- The rating plate of a grounding resistor: voltage, currents, resistances and temperature rise, to be read from the front of an open cabinet.
- Datum: the bottom edge and vertical centreline of a 2 mm steel panel.
- Fixing: two 3 mm rivets at ±48.5 mm across, 33.5 mm up. Their grip is 2.5 mm, panel included.
- Nuts 15 mm across corners stand on the panel at 0 across/86 up and at 63.5 across/66 up. A spanner must still turn them.
- Warm, dusty air. The print must last as long as the resistor.
- 400 a year.

Print must outlast years of warmth and dust, which rules out a stuck-on label. This is aluminium 5052, laser-cut, painted black and printed.

The rivets' 2.5 mm grip less the 2 mm panel leaves 0.5 mm for the plate. That is enough, as the panel backs it.

It is 107 mm wide, which puts 5 mm of metal outside each rivet's centre, and 60 mm high. Centred on the rivets, its top edge lies 63.5 mm up. The nearest nut's corner then clears the plate's rounded corner by about 3 mm, and a spanner can pass over so thin a sheet. The rivet holes are 3.2 mm, and the corners are rounded to 1 mm so that they don't scratch.

The part in OpenSCAD (millimetres):

```openscad
// Nameplate. The origin is midway between the rivets, on the panel's face,
// 33.5 mm above the panel's bottom edge; y is up and z points out of the panel.

$fn = 96;

name_w = 107;
name_h = 60;
name_t = 0.5;
corner_r = 1;
rivet_xs = [-48.5, 48.5];
rivet_hole = 3.2;

linear_extrude(name_t)
    difference() {
        offset(r = corner_r)
            square([name_w - 2 * corner_r, name_h - 2 * corner_r], center = true);
        for (x = rivet_xs)
            translate([x, 0])
                circle(d = rivet_hole);
    }
```
